- The lowest front skin of an indoor robot. It closes the body below a sensor slot, and two cameras look out through it.
- Datum: floor, centreline, and distance ahead of the drive axle.
- It continues the side skins: 1.2 mm steel, 500 mm over their outsides, ending 342 mm ahead, from 103 mm above the floor.
- The slot's floor is at 158 mm height. Just below it a scanner housing, 56 mm wide, reaches 385 mm ahead.
- Cameras: 131 mm each side of centre, front faces centred 389.7 mm ahead and 143.4 mm up, looking 24° upward. Lenses spread over 44 mm; the field is 79° wide and 63° high.
- Castor wheels swing beneath, up to 100 mm high.
- Stay within 430 mm ahead.
- Load: knocks from shoes and totes. It is in full view.
- 400 a year.

The skin has to join steel sides without a visible seam, so it is 1.2 mm DC01, welded and ground flush. A pressing tool would not pay at 400 a year, so the shape must unfold flat. The front slopes back 24°, square to the cameras' view, and both corners are bent round axes that follow the slope. In the flat it is one strip with two 30 mm radius bends and trimmed edges.

It runs from 103 mm height, 3 mm over the castor wheels, up to 158 mm. The foot is 412 mm ahead, and the top edge still clears the scanner's housing. The sides end 0.1 mm short of the side skins for the weld.

Each camera looks through a slot of 87 x 16 mm with round ends. The outer face lies 4 mm ahead of the lenses, where the 63° field has opened to 4 + 4 × tan 31.5° = 6.5 mm from the middle. The slot gives 8 mm.

The model, in build123d:

```python
"""Skirt nose."""

from math import radians, tan
from build123d import *

SKIN_T = 1.2
SEAM = 0.1  # gap in a welded seam
WIDTH = 500
TRAY_L = 700
SIDE_X = WIDTH / 2
SKIRT_Z = 103
SLOT_Z0 = 158
NOSE_Y, NOSE_LEAN, NOSE_R = -412, 24, 30  # skirt nose, at its bottom edge
NOSE_SEAM_Y = -342
EYE_X, EYE_Z, EYE_L, EYE_H = 131, 145, 87, 16  # camera windows in the skirt
SIDES = (1, -1)  # left, right
AHEAD = (0, -1, 0)
ON = (Align.CENTER, Align.CENTER, Align.MIN)


def nose_y(z):
    return NOSE_Y + (z - SKIRT_Z) * tan(radians(NOSE_LEAN))


EYES = [Pos(s * EYE_X, nose_y(EYE_Z), EYE_Z) * Rot(90 - NOSE_LEAN, 0, 0) for s in SIDES]


def folded(plane, points, t, width, r=None):
    """Adds a folded strip, centred on the plane: one face runs through the points, the metal lies to their left."""
    face = [Vector(p) for p in points]
    ways = [(b - a).normalized() for a, b in zip(face, face[1:])]
    left = [Vector(-w.Y, w.X) for w in ways]
    back = [p + (m + n) * (t / (1 + m.dot(n))) for p, m, n in zip(face, left[:1] + left, left + left[-1:])]
    with BuildSketch(plane) as section:
        Polygon(*face, *reversed(back), align=None)
        for a, b, *corners in zip(ways, ways[1:], face[1:], back[1:]):
            inside, outside = reversed(corners) if a.cross(b).Z > 0 else corners
            fillet(section.vertices().sort_by_distance(inside)[0], r or t)
            fillet(section.vertices().sort_by_distance(outside)[0], (r or t) + t)
    extrude(section.sketch, amount=width / 2, both=True)


def both_sides(points):
    """The mirror image of the points, and then the points themselves."""
    return [(-x, y) for x, y in reversed(points)] + list(points)


def keep_between(z0, z1):
    with Locations((0, 0, z0)):
        Box(2 * TRAY_L, 2 * TRAY_L, z1 - z0, align=ON, mode=Mode.INTERSECT)


sloping = Plane(Pos(0, NOSE_Y, SKIRT_Z) * Rot(-NOSE_LEAN, 0, 0))
with BuildPart() as nose:
    folded(sloping, both_sides([(SIDE_X, 0), (SIDE_X, 100)]), SKIN_T, 240, NOSE_R - SKIN_T)
    keep_between(SKIRT_Z, SLOT_Z0)
    split(bisect_by=Plane((0, NOSE_SEAM_Y - SEAM, 0), z_dir=AHEAD))
    with BuildSketch(*EYES):
        SlotOverall(EYE_L, EYE_H)
    extrude(amount=2 * SKIN_T, both=True, mode=Mode.SUBTRACT)

result = nose.part
```
